A camera hangs under a drone from a vertical shaft that turns in two bearings. This part closes the top of the motor housing and holds the upper bearing.
- Datum: the housing's top face and the shaft's axis.
- Housing: 58 mm outside, 42.1 mm bore, four M3 threads on a 50 mm circle.
- A motor stator fills the bore up to 2 mm below the face; its rotor, 28 mm across, turns inside it and ends at the same height.
- Bearing: 17 × 26 × 5 mm. A nut on the shaft rests on its inner ring, so the camera's weight pulls the bearing downwards.
- Below the bearing, a 19.5 mm sleeve turns with the shaft. It ends 1 mm above the housing's face, and the bearing's inner ring sits on it.
- A cap, 58 mm across, sits on top; the same four screws hold cap and lid.
- Load: 112 N down (3 kg at 3.8 g), and 84 N sideways when the aircraft lies on its side.
- Both bearings must run in line. 60 a year.

Weight pulls the bearing down, so its outer ring rests on a shoulder below it; a press fit alone is not trusted with 112 N. The shoulder is 1 mm wide, and its 24 mm bore clears the turning sleeve by more than 2 mm.

To keep the bearings in line, a 42 mm spigot enters the housing's bore with 0.05 mm clearance a side. It is 1.5 mm deep, which leaves 0.5 mm above the stator and the turning rotor.

The flange is 58 mm across, like its neighbours, and 6 mm thick. That takes in the 5 mm bearing, whose top lies flush for the cap. The seat is 25.992 mm, a light press. Four 3.4 mm holes pass the common screws.

The part is round, so it is turned from 6061 bar. Seat and spigot must be true to each other, so one chucking cuts both, the spigot with a grooving tool from behind the flange; a second only faces the spigot's end. The holes are drilled in a jig, and the lid is anodised with its seat masked.

CAD program (build123d, mm):

```python
"""Pan lid. The z axis is the shaft's, pointing up; the housing's top face is at z = 27."""

from build123d import *

TIGHT = 0.004  # of a bearing's seat, on the radius
CLEAR = {2: 2.4, 3: 3.4, 4: 4.5, 5: 5.5, 6: 6.6}  # clearance holes
PAN_BEARING = (17, 26, 5)
HOUSING_D = 58
HOUSING_PCD = 50


def turned(profile):
    """A piece revolved about z from corners (r, z)."""
    with BuildPart() as piece:
        with BuildSketch(Plane.XZ):
            Polygon(*profile, align=None)
        revolve(axis=Axis.Z)
    return piece.part


PAN_SEAT = PAN_BEARING[1] / 2 - TIGHT
PAN_LID = [(12, 25.5), (20.6, 25.5), (21, 25.9), (21, 27), (HOUSING_D / 2, 27), (HOUSING_D / 2, 33), (13.4, 33), (PAN_SEAT, 32.6), (PAN_SEAT, 28), (12, 28)]

with BuildPart() as lid:
    add(turned(PAN_LID))
    with PolarLocations(HOUSING_PCD / 2, 4):
        Cylinder(CLEAR[3] / 2, 100, mode=Mode.SUBTRACT)

result = lid.part
```
